A swinging rubber blade strips wet chips from the scrapers at a conveyor's outlet. Its rear edge needs a part that presses it evenly onto its holder.

- Holder: a flat steel bar under the blade, 640 mm long and 30 mm wide, with five M6 threads on its centre line, 150 mm apart.
- Blade: rubber, 640 mm long and 8 mm thick, with 70 mm free in front of the holder. That free length must not be shortened.
- Screws: M6 x 20, from above. The holder is 6 mm thick.
- When the belt runs back, each scraper bends the blade's edge down with an estimated 170 N. The rear of the blade then levers up against this part.
- The blade is a wearing part, changed on site.
- Coolant and steel chips fall on it.
- One per conveyor, 60 a year.

Screw heads alone would hold the rubber at five points and let it lift between them. A flat bar over the whole rear edge spreads their force. It has the holder's outline, 640 x 30 mm, so the blade keeps its 70 mm of free length.

Stock flat bar in S235 needs only sawing, drilling and a coat of paint against the coolant, which suits 60 a year.

The reverse run sets the thickness. The blade's moment is 170 N x 70 mm = 11.9 N m. At 15 mm from the holder's front edge that lifts the bar with about 800 N, or 1.2 N/mm. Between two screws a 4 mm bar then bows by about 0.11 mm at most, in the two end bays, where it can tilt at the outer screw. That is little beside 8 mm of squeezed rubber, so the rubber stays gripped. At 2 mm it would bow eight times as far.

With 4 mm of bar, 8 mm of rubber and 6 mm of holder, the M6 x 20 screws use the holder's whole thread. The 6.6 mm holes let them find it easily.

The model, in build123d:

```python
"""Blade clamp. y counts from the blade's wiping edge, and the clamp's top is on z = 0."""

from build123d import *

WIPER_W = 640
WIPER_FREE = 70
HOLDER_W = 30
CLAMP_T = 4
BLADE_HOLE = 6.6
BLADE_SCREWS = [(150 * k, WIPER_FREE + HOLDER_W / 2) for k in range(-2, 3)]


def outline(*corners):
    """A polygon; a third number rounds that corner."""
    with BuildSketch() as sketch:
        Polygon(*[c[:2] for c in corners], align=None)
        for x, y, radius in (c for c in corners if len(c) == 3):
            fillet(sketch.vertices().sort_by_distance((x, y, 0))[0], radius)
    return sketch.sketch


def drill(plane, points, d, depth):
    """Holes in the open part, from a plane along its normal."""
    with BuildSketch(plane) as sketch:
        with Locations(*points):
            Circle(d / 2)
    extrude(sketch.sketch, depth, mode=Mode.SUBTRACT)


def block(xs, ys, zs, radius=0, mode=Mode.ADD):
    """A block between limits, its upright edges rounded."""
    corners = [(xs[i], ys[k], radius)[:3 if radius else 2] for i, k in ((0, 0), (1, 0), (1, 1), (0, 1))]
    extrude(Plane.XY.offset(zs[0]) * outline(*corners), zs[1] - zs[0], dir=(0, 0, 1), mode=mode)


start = WIPER_FREE
thick = CLAMP_T
hole = BLADE_HOLE

with BuildPart() as layer:
    block((-WIPER_W / 2, WIPER_W / 2), (start, WIPER_FREE + HOLDER_W), (-thick, 0))
    drill(Plane.XY, BLADE_SCREWS, hole, -thick)

result = layer.part
```
